Needed: the pinion that drives a servo's output wheel, 3,000 a year. It carries its own driven wheel at its lower end, and heights are from that wheel's underside.

- Output wheel: 28 teeth, module 0.3, 25° pressure angle, profile shift −0.5, at 5.85 mm centres; its teeth stand from 1.72 to 4.22 mm.
- Driven wheel: 1.6 mm thick, pressed on from below. Its bore is broached to this pinion's own tooth form, cut off at 3.5 mm across the tips and 2.9 mm between them. It brings 0.25 N m at stall.
- Fixed steel pin: 1.38 mm, greased, with 0.02 mm running play.
- Along the pin there is 4.26 mm between the gear below and a shim above.
- Output torque at stall is 0.59 N m, in both directions. Unloaded, this pinion turns at up to 253 rpm.

At 5.85 mm the centres are standard for 39 teeth, so this pinion has 11, with a shift of +0.5 to balance the wheel's −0.5. The shift also thickens its roots. They are 2.85 mm across and leave 0.72 mm of metal round the 1.4 mm bore, more than the tooth's own depth.

The mesh carries 0.59 N m / 4.2 mm = 140 N on teeth of module 0.3, which calls for a hard flank: 16MnCr5, hobbed and case hardened.

The hob runs right through the full 4.22 mm. The lower 1.6 mm is then taken down to 3.512 mm, which leaves stub teeth that key into the wheel's bore with a 0.012 mm press. The full teeth above form the shoulder. A 0.1 mm chamfer starts the stubs, and another opens the bore for the pin.

On the pin, some 209 N over 1.38 × 4.22 mm is 36 MPa, fine for greased steel.

The model, in FreeCAD:

```python
"""Fourth pinion."""

import math

import FreeCAD as App
import Part
from FreeCAD import Vector

SLOT_HEAD = 26


class Teeth:
    """Involute spur teeth; shift and addendum are in modules, and each tooth is thinned by its share of the backlash."""

    def __init__(self, module, count, shift, thinning, addendum=1):
        self.module = module
        self.count = count
        self.shift = shift
        self.thinning = thinning
        self.addendum = addendum

    @property
    def pitch(self):
        return self.module * self.count / 2

    @property
    def tip(self):
        return self.pitch + self.module * (self.addendum + self.shift)

    @property
    def root(self):
        return self.pitch - self.module * (1.25 - self.shift)


def involute(angle):
    return math.tan(angle) - angle


MODULE, PRESSURE_ANGLE = 0.3, 25
PINIONS = [Teeth(MODULE, *row) for row in ((7, 0.55, 0.01, 0.8), (8, 0.55, 0.01, 0.8), (9, 0.6, 0.01, 0.8), (9, 0.55, 0.006, 0.85), (11, 0.5, 0.006, 0.9))]
FACES = [0.5, 0.5, 0.8, 1.6, 2.5]
SEATS = [2.6, 2.9, 2.9, 3.5]
SEAT_PRESS = 0.012
SEAT_LEAD = 0.1
BORE_LEAD = 0.1
WHEEL_GAP = 0.12
END_FLOAT = 0.02
SHIM_T = 0.1
DECK_A = SLOT_HEAD + 1.5  # gear deck over the motor
LEVELS = [DECK_A + SHIM_T + sum(FACES[:k]) + k * WHEEL_GAP for k in range(5)]  # undersides of the wheels
CEILING_A, CEILING_B = LEVELS[3] + FACES[3] + WHEEL_GAP + SHIM_T, LEVELS[4] + FACES[4] + WHEEL_GAP
PINION_TOPS = [z - END_FLOAT for z in (LEVELS[2], LEVELS[3], CEILING_A - SHIM_T, CEILING_B - SHIM_T)]
GEAR_BORES = [1.1, 1.4] * 2  # the gears sit on two pins by turns; this pinion's is the thicker, as it carries the last mesh


def polar(r, a):
    return Vector(r * math.cos(a), r * math.sin(a), 0)


def spline(points):
    curve = Part.BSplineCurve()
    curve.interpolate(points)
    return curve.toShape()


def toothed(teeth):
    """The outline of a gear, with a tooth on +x."""
    press = math.radians(PRESSURE_ANGLE)
    base = teeth.pitch * math.cos(press)
    half = (math.pi / 2 + 2 * teeth.shift * math.tan(press) - teeth.thinning / teeth.module) / teeth.count + involute(press)
    start = max(base, teeth.root)
    radii = [start + (teeth.tip - start) * f for f in (0, 0.1, 0.35, 0.65, 1)]
    flank = [(r, half - involute(math.acos(base / r))) for r in radii]
    foot, step = flank[0][1], 2 * math.pi / teeth.count
    edges = []
    for mid in (k * step for k in range(teeth.count)):
        rise = [polar(r, mid - a) for r, a in flank]
        fall = [polar(r, mid + a) for r, a in reversed(flank)]
        if base > teeth.root:
            edges.append(Part.LineSegment(polar(teeth.root, mid - foot), rise[0]).toShape())
        edges.append(spline(rise))
        edges.append(Part.Arc(rise[-1], polar(teeth.tip, mid), fall[0]).toShape())
        edges.append(spline(fall))
        if base > teeth.root:
            edges.append(Part.LineSegment(fall[-1], polar(teeth.root, mid + foot)).toShape())
        edges.append(Part.Arc(*(polar(teeth.root, mid + a) for a in (foot, step / 2, step - foot))).toShape())
    return Part.Face(Part.Wire(edges))


def rim(part, x, y, z, d):
    """The edges of a round mouth."""
    arcs = [e for e in part.Edges if isinstance(e.Curve, Part.Circle)]
    return [e for e in arcs if abs(e.Curve.Radius - d / 2) < 1e-4 and (e.Curve.Center - Vector(x, y, z)).Length < 1e-4]


def pinion_length(k):
    return PINION_TOPS[k] - LEVELS[k]


k = 3

teeth, seat = PINIONS[k + 1], (SEATS[k] + SEAT_PRESS) / 2
gear = toothed(teeth).extrude(Vector(0, 0, pinion_length(k)))

# the teeth are turned down to the seat, with a lead at its end
core = Part.makeCone(seat - SEAT_LEAD, seat, SEAT_LEAD)
core = core.fuse(Part.makeCylinder(seat, FACES[k] - SEAT_LEAD, Vector(0, 0, SEAT_LEAD)))
waste = Part.makeCylinder(teeth.tip + 1, FACES[k]).cut(core)
waste.rotate(Vector(0, 0, 0), Vector(0, 0, 1), 180 / teeth.count)  # seam in a gap between teeth
gear = gear.cut(waste)

gear = gear.cut(Part.makeCylinder(GEAR_BORES[k] / 2, pinion_length(k)))
gear = gear.makeChamfer(BORE_LEAD, rim(gear, 0, 0, 0, GEAR_BORES[k]))

result = gear
Part.show(result)
```
